A trip coil must be cut off once the isolating blades of a switch have swung open, and this part on their spindle tells a microswitch where they are. The spindle is 25 mm across with two flats 22 mm apart, which lie 4° anticlockwise from level when the blades are closed, seen from the front; it opens 60° clockwise. The microswitch's roller, 4.8 mm across and 3.2 mm wide, is straight below the spindle: its upper edge must be held 20 mm from the spindle's axis when closed and for the first 20° of opening, and be let up by 3 mm before 60°. A bush's flange lies 3.65 mm behind the roller's middle and a crank 10.35 mm in front of it; a charging arm moves in the same layer as the roller, and its edge comes within 19.1 mm of the spindle's axis, above and to the left; the roller's force is a few newtons, the space is filled with dry gas, and output is 1,000 switches a year, with one in each.

With only a microswitch to push, strength hardly matters here; angle does. The cam is a disc laser-cut from 6 mm S235, and its bore has the spindle's two flats, so the spindle sets its angle before it is welded on. A laser holds only about 0.1 mm, though, so with a bore of 22 mm over the flats, just like the spindle, many cams wouldn't go on. The bore is therefore cut 0.2 mm larger: 25.2 mm across and 22.2 mm over the flats. The cam is then turned anticlockwise, seen from the front, as far as the flats let it, and welded there. That is 1.5° at most, and it makes the lobe hold the roller longer, not shorter. Nickel plating follows.

The base radius is 17 mm and the lobe's 20 mm, which gives the 3 mm of travel. With the blades closed, the lobe runs from 10° on one side of the roller to 20° on the other, or from 8.5° to 21.5° with the bore's play. The first part allows for overshoot on closing, the second keeps the coil connected as opening starts. A straight ramp then lets the roller up over the next 30°, so it has reached the base circle at 50°, or at 51.5° with the bore's play, and at least 8.5° are in hand.

At 6 mm thick, the cam covers the 3.2 mm roller with at least 1 mm to spare on each side. The base circle clears the charging arm by 2.1 mm, and the lobe never turns up to it. The ring is 4.4 mm wide at its thinnest. The two flats would also accept the cam half a turn out, so its position has to be checked before welding.

The part in FreeCAD (millimetres):

```python
"""Switch cam, seen from the front with the blades closed. The spindle's axis is z; the rear face, at z = 0, lies 2.65 mm behind the roller's middle."""

import math
import FreeCAD as App
import Part
from FreeCAD import Vector


def polar(centre, radius, angle):
    return centre + Vector(radius * math.cos(math.radians(angle)), radius * math.sin(math.radians(angle)), 0)


SPINDLE_D = 25
WELD_FLAT = 1.5
SEAT_PLAY = 0.2  # lets the laser-cut bore go on the spindle
BLADE_CRANK_ANGLE = 184
SWITCH_CAM_T = 6
SWITCH_CAM_R = 17
SWITCH_LOBE_R = 20


def flatted(d, high):
    """A circle with two flats."""
    r = d / 2
    y = high / 2
    x = math.sqrt(r**2 - y**2)
    return Part.Face(Part.Wire([
        Part.Arc(Vector(x, -y, 0), Vector(r, 0, 0), Vector(x, y, 0)).toShape(),
        Part.LineSegment(Vector(x, y, 0), Vector(-x, y, 0)).toShape(),
        Part.Arc(Vector(-x, y, 0), Vector(-r, 0, 0), Vector(-x, -y, 0)).toShape(),
        Part.LineSegment(Vector(-x, -y, 0), Vector(x, -y, 0)).toShape(),
    ]))


def weld_seat(d, turn=0):
    """The cam's bore: its two flats set the cam's angle on the spindle."""
    return flatted(d + SEAT_PLAY, d - 2 * WELD_FLAT + SEAT_PLAY).rotated(Vector(0, 0, 0), Vector(0, 0, 1), turn)


centre = Vector(0, 0, 0)
lobe_start = polar(centre, SWITCH_LOBE_R, 260)
lobe_end = polar(centre, SWITCH_LOBE_R, 290)
cam_start = polar(centre, SWITCH_CAM_R, 320)
cam_end = polar(centre, SWITCH_CAM_R, 230)

outline = Part.Wire([
    Part.Arc(lobe_start, polar(centre, SWITCH_LOBE_R, 275), lobe_end).toShape(),
    Part.LineSegment(lobe_end, cam_start).toShape(),
    Part.Arc(cam_start, polar(centre, SWITCH_CAM_R, 95), cam_end).toShape(),
    Part.LineSegment(cam_end, lobe_start).toShape(),
])

cam = Part.Face(outline).extrude(Vector(0, 0, SWITCH_CAM_T))
cam = cam.cut(weld_seat(SPINDLE_D, BLADE_CRANK_ANGLE).extrude(Vector(0, 0, SWITCH_CAM_T)))

result = cam
Part.show(result)
```
